A dealer changes this mower's 0.78 kg battery from below, through an opening in the chassis floor. Please design the lid for it.

Datum: the opening's centre on the floor's lower face; x across, y forward, z up, in mm. The opening is 137 × 48 with corners of 4. A closed-cell foam ring, 5 wide and 2 thick, seals round it, starting 1 outside its edge; it should be squeezed to 1.4. The floor takes 3.5 mm thread-forming screws from below at x = −75, 0 and 75, y = ±35. The battery rests on the lid through a foam pad.

The floor steps up about 41 ahead of the centre. Beyond the step the blade guard moves up and down, and comes within 44 of the centre. Another piece begins at x = −100. Skids further back reach down to z = −15; if the mower grounds here, the lid must slide along with them. It must hold out a hose jet (IP66). 50,000 a year.

The seal decides the plate. It is 172 × 84 mm and 3 thick, with a groove 1.4 mm deep for the foam. The plate's face meets the chassis floor before the foam can be crushed further, so the squeeze doesn't depend on how hard the screws are driven. All six screws lie outside the ring, so their holes can't leak into the bay.

Between the screws the plate must not bow away from the foam. Six fins, 1.9 mm thick and 8 deep, run across its short span and stiffen it against the battery's weight. They don't help along the long sides, where the screws stand 75 mm apart. With foam that presses at 0.04 MPa, the ring, the pad and the battery load each long side with about 0.6 N/mm. Half the plate alone has a second moment of 88 mm⁴, and at 5,000 MPa it would bow by 0.6 × 75⁴ / (185 × 5,000 × 88) = 0.23 mm. That is over a third of the foam's 0.6 mm of squeeze, and too much once the foam has taken a set. So two ribs, 1.9 mm thick and 5 deep, join the fins' ends along y = ±23, from x = −70 to 70. With its rib, half the plate has 240 mm⁴ and bows by 0.09 mm, a seventh of the squeeze.

Two runners at the ends reach down to z = −15, level with the skids, and are 56 mm long at the plate in the direction of travel. They touch the ground before the fins and screw heads do. They are hollow, so that they cool evenly and don't sink. Upright front ends, 12 mm high and sharp at the foot, would catch on a root or an edge instead of sliding over it. So these ends slope at 45° from y = 20 at the foot to y = 32 at the plate, with a radius of 3 mm at the foot, and the hollows end 2.5 mm behind the slope. So placed, the slope lies 1 mm ahead of the fins' lower corners at y = 23, which would otherwise catch in its stead, and clears the screw heads at y = 35.

Glass-filled polypropylene gives stiffness and stands wet grass. Everything draws straight up or down, for a two-plate injection mould.

The model, in FreeCAD:

```python
"""Battery hatch. The origin lies on the lawn under the rear axle, z up; the brief's datum is at (0, 54, 71)."""

import math

import FreeCAD as App
import Part
from FreeCAD import Vector

SKIRT_Z = 68
FOAM_SQUEEZED = 1.4
FLOOR_Z = 71
BAY = (-68.5, 68.5, 30, 78)
HATCH = (-86, 86, 12, 96)
HATCH_SCREWS = [(x, y) for x in (-75, 0, 75) for y in (19, 89)]
SKID_Z = 56
UP = Vector(0, 0, 1)
RIGHT = Vector(1, 0, 0)


def oblong(x0, x1, y0, y1, z, r=0):
    """A level rectangular wire with corner radius r."""
    if not r:
        return Part.makePolygon([Vector(x0, y0, z), Vector(x1, y0, z), Vector(x1, y1, z), Vector(x0, y1, z), Vector(x0, y0, z)])
    return Part.Wire([
        Part.makeLine(Vector(x0 + r, y0, z), Vector(x1 - r, y0, z)),
        Part.makeCircle(r, Vector(x1 - r, y0 + r, z), UP, 270, 360),
        Part.makeLine(Vector(x1, y0 + r, z), Vector(x1, y1 - r, z)),
        Part.makeCircle(r, Vector(x1 - r, y1 - r, z), UP, 0, 90),
        Part.makeLine(Vector(x1 - r, y1, z), Vector(x0 + r, y1, z)),
        Part.makeCircle(r, Vector(x0 + r, y1 - r, z), UP, 90, 180),
        Part.makeLine(Vector(x0, y1 - r, z), Vector(x0, y0 + r, z)),
        Part.makeCircle(r, Vector(x0 + r, y0 + r, z), UP, 180, 270),
    ])


def block(x0, x1, y0, y1, z0, z1, r=0, draft=0.0):
    """An upright box with corner radius r, which narrows from z0 toward z1."""
    start = oblong(x0, x1, y0, y1, z0, r)
    if not draft:
        return Part.Face(start).extrude(UP * (z1 - z0))
    inset = abs(z1 - z0) * math.tan(math.radians(draft))
    end = oblong(x0 + inset, x1 - inset, y0 + inset, y1 - inset, z1, r - inset if r else 0)
    return Part.makeLoft([start, end], True, True)


def pair(shape):
    return [shape, shape.mirror(Vector(0, 0, 0), RIGHT)]


def rib(a, b, root, tip, thick):
    """A drafted rib along x or y between the points a and b, from the height root to the height tip."""
    dx, dy = (thick / 2, 0) if a[0] == b[0] else (0, thick / 2)
    return block(a[0] - dx, b[0] + dx, a[1] - dy, b[1] + dy, root, tip, 0, 0.6)


def hatch_frame(more, z0, z1):
    x0, x1, y0, y1 = BAY
    outer = block(x0 - 6 - more, x1 + 6 + more, y0 - 6 - more, y1 + 6 + more, z0, z1, 9 + more)
    inner = block(x0 - 1 + more, x1 + 1 - more, y0 - 1 + more, y1 + 1 - more, z0, z1, 4 - more)
    return outer.cut(inner)


def runner_room(wall):
    """All that lies wall or more inside the right runner's foot and its front end, which slopes at 45 degrees to slide over roots."""
    y, z = 74 - wall * math.tan(math.radians(22.5)), SKID_Z + wall
    profile = Part.makePolygon([Vector(0, 0, z), Vector(0, y, z), Vector(0, y + 20, z + 20), Vector(0, 0, z + 20), Vector(0, 0, z)])
    room = Part.Face(profile).extrude(RIGHT * 100)
    bend = [e for e in room.Edges if e.CenterOfMass.distanceToPoint(Vector(50, y, z)) < 0.01]
    return room.makeFillet(3 - wall, bend)


hatch = block(*HATCH, FLOOR_Z, SKIRT_Z, 6, 1)
hatch = hatch.cut(hatch_frame(0.4, FLOOR_Z - FOAM_SQUEEZED, FLOOR_Z + 1))
hatch = hatch.fuse(pair(block(78, 85, 30, 90, SKIRT_Z + 1, SKID_Z, 2, 3).common(runner_room(0))))
hatch = hatch.cut(pair(block(80.3, 82.7, 32.5, 90, FLOOR_Z + 1, SKID_Z + 2.5, 0.8, 1).common(runner_room(2.5))))
ribs = [rib((x, BAY[2] + 1), (x, BAY[3] - 1), SKIRT_Z + 1, 60, 1.9) for x in (-59, -36, -12, 12, 36, 59)]
ribs += [rib((-70, y), (70, y), SKIRT_Z + 1, 63, 1.9) for y in (BAY[2] + 1, BAY[3] - 1)]  # keep the long sides from bowing between the screws
hatch = hatch.fuse(ribs).removeSplitter()
hatch = hatch.cut([Part.makeCylinder(3.9 / 2, FLOOR_Z - SKIRT_Z + 2, Vector(x, y, SKIRT_Z - 1)) for x, y in HATCH_SCREWS])

result = hatch
Part.show(result)
```
